Carrier for a centrifuge's lid lock, hung under the plastic deck beside the bowl; 4,000 a year. Origin: the catch's pivot on the mounting face; x along the rim, y up, z outward, in mm.
- Deck: two bosses 12.5 across, undersides at y 34.8, at x ±15, z 9, with 7.6 holes for M4 screws from above.
- Catch: turns at z 12 to 14. A tug on the lid pulls it up with 125 N. Its horn needs a stop at x 13, y 32.8.
- Striker: 2 thick at x 0, z 2 to 19; comes down to y 23.
- Solenoid: M3 at (26, -43.1), (26, -23.1), adjustable in y.
- Lid switch: M3 at (-45.6, 17.4), (-23.4, 7.1), adjustable.
- Catch switch: M2 at (-22.9, -16.5), (-32.4, -16.5), adjustable in y.
- Guard ring: 4.8 behind the mounting face.
- Earth lead, M4.

Catch, solenoid and both switches must keep their places to each other, so one plate carries them all and the lock can be set before it goes into the housing. It is laser-cut from 2 mm galvanised steel with a single bend.

The bend makes two ears that press up against the deck's bosses. They point outward, so the catch's pull at z 13 runs through the bosses' footprint and barely tilts the frame. An 8 mm gap between the ears lets the striker down with 3 to spare a side. The right ear's underside stops the catch's horn.

If the pivot takes all 125 N, 14 mm from the plate's middle, the two strips beside the gap bend with 1,750 N mm. Together they are 37 wide: 1,750 / (37 x 2² / 6) = 71 MPa, well below the yield.

The pivot's hole is countersunk behind, so its riveted end lies flush and keeps 2.8 from the guard ring. Slots let the solenoid's stroke and both switching points be set.

CAD program (build123d, mm):

```python
"""Lock frame. x and y run from the catch's pivot; z = 0 is the plate's back, so the mounting face lies at z = 2."""

from math import cos, pi, radians, tan
from build123d import *

SHEET, BEND_K = 2, 0.38
ALLOWANCE = pi / 2 * SHEET * (1 + BEND_K)
DECK_Z = 156
LOCK_SCREWS = [(-15, 144), (15, 144)]
STRIKER_TIP = 139
LOCK_BOSS_Z = DECK_Z - 5.2
STANDOFF_D = 7.1
FRAME_R = 135
PIVOT_Z = 116
CATCH_ARM = 26
CATCH_SWING = 8
SOLENOID_L = 39
SOLENOID_HOLES = (-10, 10)
PLUNGER_EYE = 4.8
FRAME_BEND = LOCK_BOSS_Z - 2 * SHEET - PIVOT_Z
RIVET_D = 6
RIVET_HEAD = 7.6
WEIGHT_AT = (-34, -6)
FINGER_D = 4
STROKE = 2 * CATCH_ARM * tan(radians(CATCH_SWING / 2))
LINK_Z = PIVOT_Z + STROKE / 2
SPRING_L = round(7 + STROKE, 2)
SPRING_Z = LINK_Z - PLUNGER_EYE - SPRING_L
SOLENOID_Z = SPRING_Z - SOLENOID_L / 2
SWITCH_AT = (-46, STRIKER_TIP - 2.55)
SWITCH_HOLES = [(0.4, -3.05), (22.6, -13.35)]
SENSOR_ARM = 15
SENSOR_LIFT = 3
BLADE_T = 0.3
SENSOR_HOLES = [(3.85, -7.6), (13.35, -7.6)]
SENSOR_AT = (WEIGHT_AT[0] + SENSOR_ARM, WEIGHT_AT[1] - (FINGER_D + BLADE_T) / 2 / cos(radians(SENSOR_LIFT)) - SENSOR_ARM * tan(radians(SENSOR_LIFT)))
LOCK_TIE, LOCK_EARTH = (-12, 74), (1, 101)


def turned(*profile):
    """A solid of revolution from (r, z) corners."""
    with BuildPart() as part:
        with BuildSketch(Plane.XZ):
            Polygon(*profile, align=None)
        revolve()
    return part.part


def contour(*corners):
    """A flat outline from corners (x, y) or (x, y, radius)."""
    with BuildSketch() as outline:
        Polygon(*[c[:2] for c in corners], align=None)
        for x, y, radius in (c for c in corners if len(c) == 3):
            fillet(outline.vertices().sort_by_distance((x, y, 0))[0], radius)
    return outline.sketch


def flat_y(start, height):
    """Where a height on a flange lies in the blank, for a bend that begins at y = start."""
    return start + ALLOWANCE + height - 2 * SHEET


def fold(plate, start):
    """Bends all of a plate beyond y = start square upward, at a radius of one thickness."""
    axis = Axis((0, start, 2 * SHEET), (1, 0, 0))
    base = plate.split(Plane.XZ.offset(-start))
    flange = Part() + plate.split(Plane.XZ.offset(-start - ALLOWANCE), Keep.BOTTOM)
    ends = base.faces().filter_by_position(Axis.Y, start - 0.001, start + 0.001)
    return base.fuse(*(Solid.revolve(f, 90, axis) for f in ends), flange.translate((0, -ALLOWANCE, 0)).rotate(axis, 90))


def bent(blank, start):
    with BuildPart() as part:
        add(fold(extrude(blank, SHEET, dir=(0, 0, 1), mode=Mode.PRIVATE), start))
    return part.part


def lock_frame_blank():
    """About the catch's pivot. Its two ears are screwed under the deck."""
    top, foot, side = flat_y(FRAME_BEND, 18.5), -51, CATCH_ARM + 10
    with BuildSketch() as blank:
        add(contour((-22.5, foot, 3), (side, foot, 3), (side, 0, 3), (22.5, 14, 3), (22.5, top, 6), (4, top, 1), (4, 20, 1), (-4, 20, 1),
                    (-4, top, 1), (-22.5, top, 6), (-22.5, 24, 2), (-52, 24, 4), (-52, 11, 4), (-39, -21, 4)))
        with Locations([(t, flat_y(FRAME_BEND, r - FRAME_R + SHEET)) for t, r in LOCK_SCREWS]):
            Circle(STANDOFF_D / 2, mode=Mode.SUBTRACT)
        with Locations((LOCK_EARTH[0], LOCK_EARTH[1] - PIVOT_Z)):
            Circle(2, mode=Mode.SUBTRACT)
        with Locations([(CATCH_ARM, SOLENOID_Z - PIVOT_Z + z) for z in SOLENOID_HOLES]):  # slots set the solenoid's stroke
            SlotOverall(5, 3.4, rotation=90, mode=Mode.SUBTRACT)
        with Locations((LOCK_TIE[0], LOCK_TIE[1] - PIVOT_Z)), Locations((-4, 0), (4, 0)):  # bar for a cable tie
            SlotOverall(7, 3, rotation=90, mode=Mode.SUBTRACT)
        with Locations((SWITCH_AT[0], SWITCH_AT[1] - PIVOT_Z)):  # the lid switch is set by swinging it about its first screw
            with Locations(SWITCH_HOLES[0]):
                Circle(1.7, mode=Mode.SUBTRACT)
            with Locations(SWITCH_HOLES[1]):
                SlotOverall(5, 3.4, rotation=65, mode=Mode.SUBTRACT)
        with Locations(SENSOR_AT), Locations([(-x, y) for x, y in SENSOR_HOLES]):  # the catch's switch is set to close in the nose's last 0.4 mm
            SlotOverall(3.6, 2.3, rotation=90, mode=Mode.SUBTRACT)
    return blank.sketch


def rivet_end():
    """The pivot's foot as riveted, flush with the back of the lock frame."""
    r, head = RIVET_D / 2, RIVET_HEAD / 2
    return turned((0, 0), (head, 0), (r, head - r), (r, SHEET), (0, SHEET))


result = bent(lock_frame_blank(), FRAME_BEND) - rivet_end()
```
